A wristwatch of up to 250 g is buckled round this part, which is then pushed by hand into the well of a small display car and must stay there without a catch. The well is 30 mm wide. Back from the front axle and up from the table, it has cross walls at 15.5 and 96.5, bevelled ledges that rise to 25 up, from 24 to 75, with room for the strap between them, and an 8 mm sleeve across it at 90, 23.5 up. The dial should face forward, 35 to 60° from level, and a 45 mm case must clear the side walls, whose front edge climbs from 34, 35 up, to a peak at 59, 70 up. Closed straps measure 165 to 190 mm, clasps are up to 8 mm thick, the top may reach 90 up, and 300 are needed a year.

Straps of different lengths must close round one size, so the part has to give. It is soft open-cell polyether foam of 40 kg/m³, sliced from a log cut to the outline, which needs no mould.

At 31.3 mm wide it is squeezed by 1.3 mm in the well. I estimate 4 N of grip on each side, enough to hold it and easy to overcome by hand.

The outline is an oval of 71.5 × 56 mm, leaning back so that the dial lies at 49°. Its long front face holds a flat case back about 12 mm clear of the side walls' peak, before the strap pulls it in.

The underside is cut flat to stand on the ledges. A second flat at the lower rear leaves 10 mm between foam and sleeve for the clasp. The corners of both flats have an 8 mm radius for the strap to follow. The cushion is about 187 mm round, so the fit of the shortest straps is to be tested.

CAD program (build123d, mm):

```python
"""Cushion.

The origin is the middle of the uncut oval, on one side face, 58.5 behind the front axle and 45 above the table.
X points rearward, Y up and Z across the well.
"""

from math import hypot
from build123d import *

wheelbase = 90
tyre_d = 47
axle_z = tyre_d / 2
thick = 5
well_w = 30
floor_z = 20
cushion_s, cushion_z = 58.5, 45
cushion_l, cushion_h, cushion_end_r, cushion_tilt = 71.5, 56, 22.5, 49
cushion_w = well_w + 1.3  # the side plates grip it with about 4 N each; drawn as cut, without the bulge of its top
cushion_heel_r = 8
clasp_room = 10  # between the foam and the spacers of the rear axle
spacer_d = 8

end = cushion_l / 2 - cushion_end_r
side_r = (end**2 + (cushion_h / 2)**2 - cushion_end_r**2) / (cushion_h - 2 * cushion_end_r)
drop = side_r - cushion_h / 2
x, y = end * side_r / hypot(end, drop), drop * side_r / hypot(end, drop) - drop
a, b, c, d = [Vector(p).rotate(Axis.Z, cushion_tilt) for p in ((x, -y), (x, y), (-x, y), (-x, -y))]
underside = floor_z + thick - cushion_z
to_clasp = Vector(0, -1).rotate(Axis.Z, cushion_tilt)
clasp_flat = Vector(wheelbase - cushion_s, axle_z - cushion_z).dot(to_clasp) - spacer_d / 2 - clasp_room
with BuildPart() as cushion:
    with BuildSketch() as oval:
        with BuildLine():
            for start, stop, radius in ((a, b, cushion_end_r), (b, c, side_r), (c, d, cushion_end_r), (d, a, side_r)):
                RadiusArc(start, stop, -radius)
        make_face()
        with Locations(Pos(Y=underside), Location(to_clasp * clasp_flat, cushion_tilt)):
            Rectangle(2 * cushion_l, cushion_l, align=(Align.CENTER, Align.MAX), mode=Mode.SUBTRACT)
        fillet([v for edge in oval.edges().filter_by(GeomType.LINE) for v in edge.vertices()], cushion_heel_r)
    extrude(amount=cushion_w)

result = cushion.part
```
